A fan's scroll needs its side wall towards the motor. It closes the air space, carries the curved wall, and hangs the scroll on a cover disc.

Origin at the shaft, seen from the motor, x right and y up. The curved wall is 3 mm thick. Its inside follows radius 415 about (35, −65), a 30 mm flat at the bottom, radius 520 about (65, 40) and radius 580 about (5, 40), then a level roof at y = 620. The outlet ends at x = −412, with its floor at y = 95.

The disc is 740 mm across, with a gasket under its rim and 12 M10 bolts on a 690 mm circle, the first at 15°. Their nuts have 12.3 mm spigots and sit inside the scroll. Other nuts on the disc's inner face reach out to radius 318 and stand into the scroll. A nameplate bracket needs four M4 screws at x = −341 and −255, y = 451 and 547. Pressure is about 1.2 kPa.

One flat plate can do all of this: 4 mm S235, laser cut.

Its outline follows the curved wall 15 mm outside the wall's inner face. That leaves a 12 mm ledge beyond the 3 mm sheet, on which the outside weld can run. Below the outlet the plate steps in under the floor, with a 4 mm radius in the inner corner.

The round opening is 650 mm. The disc's own nuts reach radius 318, so they pass with 7 mm to spare, and a 45 mm land remains under the disc's rim for gasket and bolts.

The twelve holes are 12.5 mm, to seat the spigots of the weld nuts. The nuts are welded all round so that no air leaks past them.

The four M4 holes are drilled and tapped after cutting. Four millimetres gives more than five turns of thread. Threads are masked when the welded scroll is coated.

The part in FreeCAD (millimetres):

```python
"""Drive side."""

from math import asin, cos, pi, radians, sin, sqrt
import FreeCAD as App
import Part
from FreeCAD import Vector

PLATE = 4
SKIN = 3
OPENING_D = 650
BOLT_R = 345
BOLT_COUNT = 12
NUT_SEAT = 12.5
RING_BOLTS = [(BOLT_R * cos(a), BOLT_R * sin(a)) for a in (radians(360 * (k + 0.5) / BOLT_COUNT) for k in range(BOLT_COUNT))]
LIP = 12
R1, R2, R3 = 415, 520, 580
DRAIN_FLAT = 30
C1 = Vector(35, -65, 0)
C2 = C1 + Vector(DRAIN_FLAT, R2 - R1, 0)
C3 = C2 + Vector(R2 - R3, 0, 0)
ROOF, OUTLET_H, OUTLET_Y = C3.y + R3, 525, -412
TAG_Y = -298
TAG_Z = 499
HAT_SCREWS = (86, 96)
HAT_HOLES = [(TAG_Y + a * HAT_SCREWS[0] / 2, TAG_Z + b * HAT_SCREWS[1] / 2) for a in (-1, 1) for b in (-1, 1)]


def on_arc(center, radius, angle):
    return center + Vector(radius * cos(angle), radius * sin(angle), 0)


def drill(points, diameter):
    return [Part.makeCylinder(diameter / 2, PLATE, Vector(x, y, 0)) for x, y in points]


def scroll_side(nuts):
    edge, sill = SKIN + LIP, ROOF - OUTLET_H - SKIN - LIP
    notch = Vector(C1.x - sqrt((R1 + edge) ** 2 - (sill - C1.y) ** 2), sill, 0)
    # halfway round the first arc, from the notch to the bottom
    mid = (pi - asin((sill - C1.y) / (R1 + edge)) + 1.5 * pi) / 2
    bottom1 = Vector(C1.x, C1.y - R1 - edge, 0)
    bottom2 = Vector(C2.x, C2.y - R2 - edge, 0)
    right = Vector(C2.x + R2 + edge, C2.y, 0)
    top = Vector(C3.x, C3.y + R3 + edge, 0)
    outlet_top = Vector(OUTLET_Y, ROOF + edge, 0)
    outlet_sill = Vector(OUTLET_Y, sill, 0)
    outline = [
        Part.Arc(notch, on_arc(C1, R1 + edge, mid), bottom1),
        Part.LineSegment(bottom1, bottom2),
        Part.Arc(bottom2, on_arc(C2, R2 + edge, -pi / 4), right),
        Part.Arc(right, on_arc(C3, R3 + edge, pi / 4), top),
        Part.LineSegment(top, outlet_top),
        Part.LineSegment(outlet_top, outlet_sill),
        Part.LineSegment(outlet_sill, notch),
    ]
    wire = Part.Wire([curve.toShape() for curve in outline])
    plate = Part.Face(wire).extrude(Vector(0, 0, PLATE))
    corner = notch + Vector(0, 0, PLATE / 2)
    notch_edge = min(plate.Edges, key=lambda e: (e.CenterOfMass - corner).Length)
    plate = plate.makeFillet(PLATE, [notch_edge])
    return plate.cut(drill([(0, 0)], OPENING_D) + drill(nuts, NUT_SEAT))


side = scroll_side(RING_BOLTS).cut(drill(HAT_HOLES, 4))  # M4

result = side
Part.show(result)
```
